For an optical encoder we need the piece that carries the glass code disc on the motor's shaft: one a motor, 20,000 a year.

Datum: shaft axis and the rear face of the motor's bearing, z away from it. The shaft is 6 mm, ends at z = 10, and has two flats centred at 6.2, 90° apart, 0.4 mm deep and 4 mm long. A circlip fills z = 0 to 0.7. The encoder's floor lies from 1.5 to 2.7, with a 9.5 mm hole. A lamp holder stands beside the shaft, 6.3 mm from the axis. A key can reach in from the side at the flats' height.

The disc is 21 mm outside, 8 mm inside and 1 mm thick. Its front face belongs at 8.7, adjustable by 0.5 mm each way, and it must be shifted by up to 0.1 mm while it is centred, then glued. A board lies at 11.3; the light sensor under it, 6.7 mm or more from the axis, reaches down to 9.9 and so leaves the disc a gap of 0.2 mm. Speed is 5,000 rpm at 90 °C, and bearing grease must not reach the disc.

The disc can only run as true as the face it is glued to, so bore, pilot and that face are turned in one chucking, from 6061-T6 bar.

The bore is 6.02 mm, so the hub slides on the shaft while its height is set. Two M2 threads, 90° apart at the flats' height, take set screws that press the hub to one side the same way each time.

The body is 11.5 mm across: 0.55 mm clear of the lamp holder, and thick enough for 2.7 mm of thread. The disc rests on its end face. A 7.8 mm pilot stands in the disc's 8 mm hole and leaves the 0.1 mm each way for centring.

At the other end a nose of 8.5 mm, 2.2 mm long, reaches into the floor's 9.5 mm hole. It narrows the way for grease to a ring 0.5 mm wide.

The part in FreeCAD (millimetres):

```python
"""Disc hub; its own z = 0 is the end of the nose, at z = 1.5 in the brief.

HUB_Z and SET_Z count from the motor's mounting face, 70 mm before the brief's datum.
"""

import math

import FreeCAD as App
import Part
from FreeCAD import Vector

M2 = 2.0
LEAD_IN = 0.3
REAR_BEARING = (6.0, 19.0, 6.0, 10.2)  # 626
REAR_SHOULDER = 8.5
HUB_Z = 71.5  # free to slide 0.5 each way, to set the disc's gap
HUB_D, HUB_NOSE_L, HUB_L, HUB_PLAY = 11.5, 2.2, 7.2, 0.02
SET_Z = 76.2
SET_ANGLES = (0, 90)
DISC_BORE = 8.0
DISC_T = 1.0
DISC_GAP = 0.2
DISC_FLOAT = 0.1  # room to bring the tracks onto the axis of the turning shaft before the disc is bonded


def section(points):
    """A face in the XZ plane through (r, z) points, to be revolved about z."""
    corners = [Vector(r, 0, z) for r, z in points]
    return Part.Face(Part.makePolygon(corners + corners[:1]))


def hub_profile():
    """The hub's outside (r, z), from the nose that screens the disc from the bearing's grease to the pilot of the disc."""
    nose, body, pilot, top = REAR_SHOULDER / 2, HUB_D / 2, DISC_BORE / 2 - DISC_FLOAT, HUB_L + DISC_T + DISC_GAP
    return [(nose, 0), (nose, HUB_NOSE_L), (body, HUB_NOSE_L), (body, HUB_L), (pilot, HUB_L), (pilot, top - LEAD_IN), (pilot - LEAD_IN, top)]


bore, outside = (REAR_BEARING[0] + HUB_PLAY) / 2, hub_profile()
profile = section([(bore, LEAD_IN), (bore + LEAD_IN, 0), *outside, (bore, outside[-1][1])])
hub = profile.revolve(Vector(0, 0, 0), Vector(0, 0, 1), 360)
for a in SET_ANGLES:
    direction = Vector(math.cos(math.radians(a)), math.sin(math.radians(a)), 0)
    hub = hub.cut(Part.makeCylinder(M2 / 2, HUB_D, Vector(0, 0, SET_Z - HUB_Z), direction))

result = hub
Part.show(result)
```
